Each side of the machine's base has two open T-slots that collect dust and look unfinished. Between the console's cheek and the column, which stand 354 mm apart on the base's outer face and cover the slots there, they should be filled with a coloured strip that goes in by thumb and comes out again with a blade.

Slot, measured from the base's outer face: a recess 11 mm wide and 1 mm deep, then a mouth 8.2 mm wide down to 2.5 mm, then a chamber 13 mm wide down to 10 mm. No load except fingers and a cloth with alcohol, at room temperature. Four strips go on each machine, so 1,200 a year.

The strip has one section all along and needs legs that spring, so it is an extruded PVC profile cut to 352 mm. Colour is in the material. One cut end lines up with the column's edge, and the other stops 2 mm short of the cheek's. Neither butts against them, as cheek and column stand on the face in which the strip lies flush.

The face is 10.8 mm wide and 1 mm thick. It lies flush in the recess with 0.1 mm each side.

Two legs about 1 mm thick pass the mouth with 0.05 mm of play each. Behind the lips their barbs stand out to 8.9 mm across, against a mouth of 8.2, so each leg bends in 0.35 mm as it enters. That is much for legs so short, so the snap has to be tested. The tips slope inward and lead the strip in under a thumb. The legs end 4.1 mm deep, well inside the chamber.

A strip of the full 354 mm would leave a blade only the 0.1 mm beside it. The 2 mm at the cheek take the blade's tip and the saw's error. The gap lies at that end because the cheek is a 1.5 mm sheet, over which the blade can tilt to get under the strip's face; the column would stand in its way.

The barbs' backs rise 0.4 mm in 0.4 mm of depth, a slope of 45°, so the lips press the legs together as the strip is lifted. Backs that rose as far in 0.1 mm would hook almost square behind the lips, and lock at any friction over 0.1 / 0.4 = 0.25, which PVC on aluminium can reach. At 45° that limit is 1. How hard the blade must lift belongs in the test of the snap.

CAD program (CadQuery, mm):

```python
"""Side trim."""

import cadquery as cq

SLOT_MOUTH = 8.2
SLOT_LIP = 2.5
TRIM_W, TRIM_T = 10.8, 1
CHEEK_LAP = 10
BLADE_GAP = 2  # at the cheek, where a blade lifts the strip out
COLUMN_D = 120
COLUMN_Y = 424


def trim_section():
    """The barbs' backs slope at 45 degrees, so that the lips let them out again."""
    leg, barb = SLOT_MOUTH / 2 - 0.05, 0.4
    half = [
        (0, TRIM_W / 2),
        (TRIM_T, TRIM_W / 2),
        (TRIM_T, leg),
        (SLOT_LIP, leg),
        (SLOT_LIP + barb, leg + barb),
        (SLOT_LIP + 1.6, leg - 0.3),
        (SLOT_LIP + 1.6, leg - 1),
        (TRIM_T, leg - 1),
    ]
    return half + [(x, -y) for x, y in half[::-1]]


SIDE_TRIM_L = COLUMN_Y - COLUMN_D / 2 - CHEEK_LAP - BLADE_GAP
length = SIDE_TRIM_L

result = (
    cq.Workplane("YZ")
    .workplane(offset=-length / 2)
    .polyline(trim_section())
    .close()
    .extrude(length)
)
```
